Eight of these arms carry a 75 g toy octopus on a table, and children wave them by hand.

Background: each arm's root edge is pushed into a spring clip on the body. Take x = 0 at the end of the clip's slot, with x outward.

Requirements:
- The slot is horizontal, its middle plane 45.4 mm above the table. It takes board of 1.5 to 1.6 mm and encloses it to x = 19, over a width of 5 mm.
- The clip holds about 85 N mm of bending.
- The next arm is alike, 42 mm to the side, and may converge by 1.5°.
- Reach: 200 mm at most from x = 0.
- With every second arm lifted, each arm still standing carries 0.18 N.
- Lifted 20° by its tip, it springs back.
- The end turns up like an octopus's arm, so that no edge points outward.
- 5 g at most; dry rooms; 24,000 a year.

The arm is a spring as well as a leg, so it is one strip of E-flute corrugated board, 1.5 mm thick, with the flutes along it. At 220 × 36 mm it weighs 3.6 g.

The first 20 mm stay straight for the clip. An arch of 115 mm radius then falls by 34°, and a 27 mm slope leads into a 58 mm trough that rests on the table at x = 139. The load bends the grip by 0.18 N × 131 mm = 24 N mm, well under 85. A 28 mm curl turns the end up, and the reach is 178 mm.

Three creases in the trough and four in the curl, all on the inside of the bend, keep those shapes set. The arch has none, because it carries the load. The 36 mm width leaves 6 mm between parallel arms, and about 1 mm at the curls when they converge.

A die cuts and creases the strip in one stroke; formers then bend it.

The part in build123d (millimetres):

```python
"""Tentacle. A strip that leaves its clip along +x, arches down to the table and curls up; creases keep trough and curl set."""

from math import cos, radians, sin
from build123d import *

BOARD = 1.5
BLANK_CORNER = 0.5  # the least radius of a steel rule
CREASE_RULE = 0.7  # a 2 point creasing rule with a round nose
CREASE_DEPTH = 0.15  # of the dent that stays
TENTACLE_LENGTH = 220
TENTACLE_WIDTH = 36
ROOT_RUN, ARCH_RADIUS, FALL = 20, 115, 34
SLOPE_RUN, TROUGH_RADIUS, RISE = 27, 58, 14
HEEL_RUN, CURL_RADIUS, CURL = 3, 28, 100
TROUGH_CREASES, CURL_CREASES = 3, 4  # the arch, which carries the body, has none
CURLS = [(ROOT_RUN, ARCH_RADIUS, -FALL, 0), (SLOPE_RUN, TROUGH_RADIUS, FALL + RISE, TROUGH_CREASES),
         (HEEL_RUN, CURL_RADIUS, CURL, CURL_CREASES)]
TIP_RUN = TENTACLE_LENGTH - sum(run + radius * radians(abs(turn)) for run, radius, turn, _ in CURLS)


def polar(length, angle):
    return Vector(length * cos(radians(angle)), length * sin(radians(angle)))


def crease_spots(count):
    """Creases lie evenly along a bend: their places as shares of its length."""
    return [(n + 0.5) / count for n in range(count)]


def cross_edges(part):
    """The short edges that run through the board."""
    return part.edges().filter_by(GeomType.LINE).filter_by(lambda edge: abs(edge.length - BOARD) < 0.01)


with BuildPart() as tentacle:
    with BuildSketch(Plane.XZ):
        with BuildLine(mode=Mode.PRIVATE) as middle:
            end, heading, rules = Vector(0, 0), 0, []
            for run, radius, turn, creases in CURLS:
                straight = PolarLine(end, run, heading)
                bend = JernArc(straight @ 1, straight % 1, radius, turn)
                rules += [bend @ spot + polar((BOARD + CREASE_RULE) / 2 - CREASE_DEPTH, heading + turn * spot + 90)
                          for spot in crease_spots(creases)]
                end, heading = bend @ 1, heading + turn
            PolarLine(end, TIP_RUN, heading)
        trace(middle.edges(), line_width=BOARD)
        with Locations(*rules):
            Circle(CREASE_RULE / 2, mode=Mode.SUBTRACT)
    extrude(amount=TENTACLE_WIDTH / 2, both=True)
    fillet(cross_edges(tentacle), BLANK_CORNER)

result = tentacle.part
```
